- The part is the hinge on which one leg of a gait trainer hangs and sways sideways, 4 degrees out and 0.5 in.
- Datum: outer face of the front cheek; distances run backward along the axis.
- Front cheek: 0 to 16 mm, reamed 10.00 mm, with a recess 14 mm wide and 1.5 deep in its outer face. Nothing may stand out of that face.
- Rear cheek: 44 to 60 mm, also reamed 10.00. Behind it there is free space below and beside the axis. Above, the arm's underside lies 9 mm from the axis and runs into the cheek with a corner of 3.5 mm radius.
- Between the cheeks, the leg's tongue carries two composite bushes with 10.02 mm bore.
- The part must not turn or creep in the cheeks, and must come out for service from the front.
- Load: 107 N m of hip torque tilts the tongue on the axis, reversing at every step.
- Quantity: 100 a year.

The cheeks react the torque at their middles, 44 mm apart: 107 / 0.044 = 2,430 N each. Taken 14 mm in, at mid-bush, that bends the pin with 34 N m at most, or 34,000 / 98 = 347 MPa. Tempered 42CrMo4 carries this at 10 mm diameter. It is turned, then ground, because the fits are within hundredths of a millimetre, and blackened.

From 1.5 to 16 mm it is 10.02 mm in diameter and presses into the front cheek, so the pin neither turns nor creeps. The rest is 9.99 mm and passes the bushes and the rear cheek freely.

A head of 13.6 × 1.5 mm sits flush in the recess. At the far end a groove from 60.3 to 61.4 mm takes a circlip just behind the rear cheek; the pin ends at 63 mm. The circlip goes on with its open side down: at 60.3 mm the arm's corner is only 6.9 mm above the axis, which clears the ring's back at 6.8 mm but not its lugs at about 8 mm. An M4 thread in the head, 8 mm deep, takes a puller.

The model, in build123d:

```python
"""Abduction pin."""

import math
from build123d import *

PITCH = {2.5: 0.45, 3: 0.5, 4: 0.7, 5: 0.8, 6: 1, 8: 1.25}
TAP_DRILL = {2.5: 2.05, 3: 2.5, 4: 3.3, 5: 4.2, 6: 5, 8: 6.8}
LEAD_IN = 0.4
PRESS = 0.02
PILOT = 0.01
BUSH_FLANGE_T = 1
CLEVIS_HALF = 30
TONGUE_HALF = 13
CLEVIS_GAP = TONGUE_HALF + BUSH_FLANGE_T  # the bushes' flanges take the thrust between tongue and cheeks
ABDUCTION_HEAD_D = 13.6
ABDUCTION_PIN_D, ABDUCTION_PIN_L, ABDUCTION_HEAD_T, ABDUCTION_THREAD = 10, 63, 1.5, 8  # its M4 thread takes a puller


def outline(points):
    """A polygon; a third number rounds that corner."""
    with BuildSketch() as sketch:
        Polygon(*[p[:2] for p in points], align=None)
        for x, y, radius in [p for p in points if len(p) > 2 and p[2]]:
            fillet(sketch.vertices().sort_by_distance((x, y, 0))[0], radius)
    return sketch.sketch


def discs(d, points=((0, 0),), bore=0.0):
    with BuildSketch() as sketch:
        with Locations(*points):
            Circle(d / 2)
            if bore:
                Circle(bore / 2, mode=Mode.SUBTRACT)
    return sketch.sketch


def level(plane, at):
    return plane.offset(at * sum(plane.z_dir))


def pad(sketch, start, end, plane=Plane.XY, mode=Mode.ADD):
    extrude(level(plane, min(start, end)) * sketch, abs(end - start), dir=plane.z_dir * sum(plane.z_dir), mode=mode)


def pocket(sketch, start, end, plane=Plane.XY):
    pad(sketch, start, end, plane, Mode.SUBTRACT)


def holes(d, points, start, end, plane=Plane.XY):
    pocket(discs(d, points), start, end, plane)


def tapped(d, points, start, end, plane=Plane.XY):
    """Blind threads, drilled two pitches deeper."""
    holes(d, points, start, end, plane)
    holes(TAP_DRILL[d], points, end, end + math.copysign(2 * PITCH[d], end - start), plane)


def chamfered(profile):
    """A turned profile (diameter, z, chamfer) as plain corners (radius, z)."""
    corners, out = [Vector(p[0] / 2, p[1]) for p in profile], []
    for k, p in enumerate(profile):
        here = corners[k]
        near = (corners[k - 1], corners[(k + 1) % len(corners)])
        out += [here + (other - here).normalized() * p[2] for other in near] if len(p) > 2 else [here]
    return [(v.X, v.Y) for v in out]


def turned(profile, mode=Mode.ADD):
    revolve(Plane.XZ * outline(chamfered(profile)), Axis.Z, mode=mode)


CENTRE = [(0, 0)]
ABDUCTION_ROUNDS = [(ABDUCTION_PIN_D + PRESS, ABDUCTION_HEAD_T, CLEVIS_HALF - CLEVIS_GAP),  # pressed into the front cheek
                    (ABDUCTION_PIN_D - PILOT, CLEVIS_HALF - CLEVIS_GAP, ABDUCTION_PIN_L)]
ABDUCTION_GROOVE = (9.6, 2 * CLEVIS_HALF + 0.3, 2 * CLEVIS_HALF + 1.4)  # DIN 471, 10 x 1

with BuildPart() as pin:
    turned([(0, 0), (ABDUCTION_HEAD_D, 0, LEAD_IN), (ABDUCTION_HEAD_D, ABDUCTION_HEAD_T), (0, ABDUCTION_HEAD_T)])
    for d, *span in ABDUCTION_ROUNDS:
        pad(discs(d), *span)
    chamfer(pin.edges().group_by(Axis.Z)[-1], LEAD_IN)
    pocket(discs(ABDUCTION_HEAD_D, bore=ABDUCTION_GROOVE[0]), *ABDUCTION_GROOVE[1:])
    tapped(4, CENTRE, 0, ABDUCTION_THREAD)

result = pin.part
```
